A drone's battery, 54 mm long and 120 mm tall, slides down into a well 62 mm long and 113 mm deep, and must stand centred there without rattling, yet find room as its cells swell by up to 10% of that length. Two strips on each end wall do this, 80 a year in all; each has the band of wall from 12.5 to 21 mm off the middle, between a window and the corner. The battery is pushed in by hand from above, often, and mustn't drag the strip off the wall.

The gap at each end is (62 − 54)/2 = 4 mm, and it shrinks to 1.3 mm when the cells have swollen by 5.4 mm. Only something very soft fills both, so the strip is foam. It is 5.5 mm thick, squeezed 27% by a new pack, which is enough to centre it.

The strip is 6 mm wide, to fit the free band of wall, and 100 mm long, so that it guides most of the pack's height. Over its top 12 mm it thins to 1 mm. The battery's lower edge enters freely there and presses the foam back against the wall, where a square end would catch and peel.

The side profile is cut out of 6 mm sheet, so the ramp costs no second operation. Adhesive tape holds the strip, and a worn one can be changed.

CAD program (CadQuery, mm):

```python
"""End pad. Foam strip on an end wall of the well, which gives way as the cells swell."""

import cadquery as cq

END_PAD_T = 5.5
WALL_PAD_L, WALL_PAD_W, WALL_PAD_RAMP = 100, 6, (12, 1)  # the ramp at the top: length, thickness at its end


def wall_pad_outline(thickness):
    """From the side: x runs up the well's wall, y toward the battery."""
    return [(0, 0), (0, thickness), (WALL_PAD_L - WALL_PAD_RAMP[0], thickness), (WALL_PAD_L, WALL_PAD_RAMP[1]), (WALL_PAD_L, 0)]


thickness = END_PAD_T

result = (
    cq.Workplane("XY")
    .polyline(wall_pad_outline(thickness))
    .close()
    .extrude(WALL_PAD_W / 2, both=True)
)
```
